Two push coils in our breaker, one that closes and one that opens it, use the same fixed iron core: 4,000 a year. The core shuts one end of the coil's can and forms the pole that draws in the plunger.

Zero is the core's outer end face, positive into the coil. The steel can has a 30 mm bore. The bobbin starts at 4 mm, with a 14.16 mm bore. The plunger is 13.9 mm in diameter and moves 6 mm; pulled in, the tip of its nose stands at 13.8 mm. You may choose the nose's shape along with the core's.

A 4 mm push rod on the plunger passes out through the core. Round it sits a return spring, 6.4 mm outside and 12.3 mm long when the plunger is in. The coil stands on a 3 mm shelf, held by two M3 x 6 screws, 11 mm either side of the axis.

The coil gets 220 V DC and draws 0.26 A to pull in. The opening coil gets this as a short pulse; the closing coil is then held in at 4 W for as long as the command stands. The pull must already be strong at the start of the stroke.

With a flat pole the plunger starts 6 mm away, where the pull is weakest. I give the pole a hollow cone instead, from 7 mm wide at its floor to 13 mm at its mouth, at 20 mm. Its flank leans 25° to the axis, so the gap across it at the start is only 6 x sin 25° = 2.5 mm. The plunger's nose gets the same cone.

The pole is 14 mm in diameter and fills the bobbin. A disc 4 mm thick closes the can; at 30.06 mm it is a press fit, which also leaves no air gap for the flux. The screws reach 3 mm into its two tapped holes.

Below the cone a 7 mm well houses the return spring. Its floor is at 1.5 mm, so the spring has its 12.3 mm with the plunger in. A 4.2 mm hole lets the rod through.

Low-carbon 11SMnPb30 carries the steady flux of a DC coil well enough, pulsed or held in, and cuts cleanly. Everything but the two screw holes lies on one axis, so the core is turned from bar.

CAD program (build123d, mm):

```python
"""Coil core."""

import math
from functools import cache
from build123d import *

SIDES = (-1, 1)
ORIGIN = (0, 0)
COIL_BORE = 30
COIL_PLUG_T = 4
COIL_SCREWS = [(s * 11, 0) for s in SIDES]
POLE_D = 14
POLE_FACE = 13.8
POLE_CONE = (13, 20)
POLE_WELL = (7, 1.5)
SHIM_T = 0.2
PUSH_ROD_D = 4


def outline(*corners):
    """A polygon of corners (u, v), or (u, v, radius) where they are rounded."""
    if sum(a[0] * b[1] - b[0] * a[1] for a, b in zip(corners, corners[1:] + corners[:1])) < 0:
        corners = corners[::-1]
    runs = []
    for before, corner, after in zip(corners[-1:] + corners[:-1], corners, corners[1:] + corners[:1]):
        tip, radius = Vector(corner[:2]), corner[2] if len(corner) > 2 else 0
        if radius:
            a, b = (Vector(before[:2]) - tip).normalized(), (Vector(after[:2]) - tip).normalized()
            half = math.acos(a.dot(b)) / 2
            leg = radius / math.tan(half)
            runs.append((tip + a * leg, tip + (a + b).normalized() * (radius / math.sin(half) - radius), tip + b * leg))
        else:
            runs.append((tip,))
    with BuildSketch(mode=Mode.PRIVATE) as sketch:
        with BuildLine():
            for run, following in zip(runs, runs[1:] + runs[:1]):
                if len(run) == 3:
                    ThreePointArc(*run)
                if (following[0] - run[-1]).length > 1e-6:
                    Line(run[-1], following[0])
        make_face()
    return sketch.sketch


def discs(diameter, places=(ORIGIN,)):
    with BuildSketch(mode=Mode.PRIVATE) as sketch:
        with Locations(*places):
            Circle(diameter / 2)
    return sketch.sketch


def pad(axis, start, end, sketch, draft=0, mode=Mode.ADD):
    """Extrudes the sketch from start to end along the axis; with draft it narrows on the way."""
    plane, sign = {"x": (Plane.YZ, 1), "y": (Plane.XZ, -1), "z": (Plane.XY, 1)}[axis]
    faces = [face if face.normal_at().Z > 0 else -face for face in sketch.faces()]
    prism = extrude(faces, abs(end - start), taper=draft, mode=Mode.PRIVATE)
    if (end - start) * sign < 0:
        prism = prism.mirror(Plane.XY)
    add(prism.moved(plane.offset(start * sign).location), mode=mode)


def pocket(axis, start, end, sketch, draft=0):
    pad(axis, start, end, sketch, draft, Mode.SUBTRACT)


def bore(axis, start, end, diameter, places=(ORIGIN,), draft=0):
    pocket(axis, start, end, discs(diameter, places), draft)


def turn(axis, start, *steps, lead=0.4):
    """Revolves steps (diameter, end) about the axis from start on, with a chamfer at both ends."""
    profile, at = [], start
    for diameter, end in steps:
        profile += [(at, diameter / 2), (end, diameter / 2)]
        at = end
    if lead:
        first, last = profile[0][1], profile[-1][1]
        profile = [(start, first - lead), (start + lead, first), *profile[1:-1], (at - lead, last), (at, last - lead)]
    plane, about = {"x": (Plane.XY, Axis.X), "y": (Plane.YZ, Axis.Y), "z": (Plane.ZX, Axis.Z)}[axis]
    revolve(plane * outline((start, 0), *profile, (at, 0)), about)


def coil_plug(*pole):
    turn("z", 0, (COIL_BORE + 0.06, COIL_PLUG_T), *pole, lead=0.3)
    bore("z", 0, COIL_PLUG_T, 3, COIL_SCREWS)


def coned_core(mouth, top, throat=POLE_WELL[0]):
    (well, floor), seat = POLE_WELL, POLE_FACE - SHIM_T
    with BuildPart() as piece:
        coil_plug((POLE_D, top))
        revolve(Plane.ZX * outline((seat, 0), (seat, throat / 2), (top, mouth / 2), (top, 0)), Axis.Z, mode=Mode.SUBTRACT)
        bore("z", floor, seat, well)
        bore("z", 0, floor, PUSH_ROD_D + 0.2)
    return piece.part


@cache
def make_coil_core():
    """Its hollow cone keeps the pull up over the whole stroke."""
    return coned_core(*POLE_CONE)


result = make_coil_core()
```
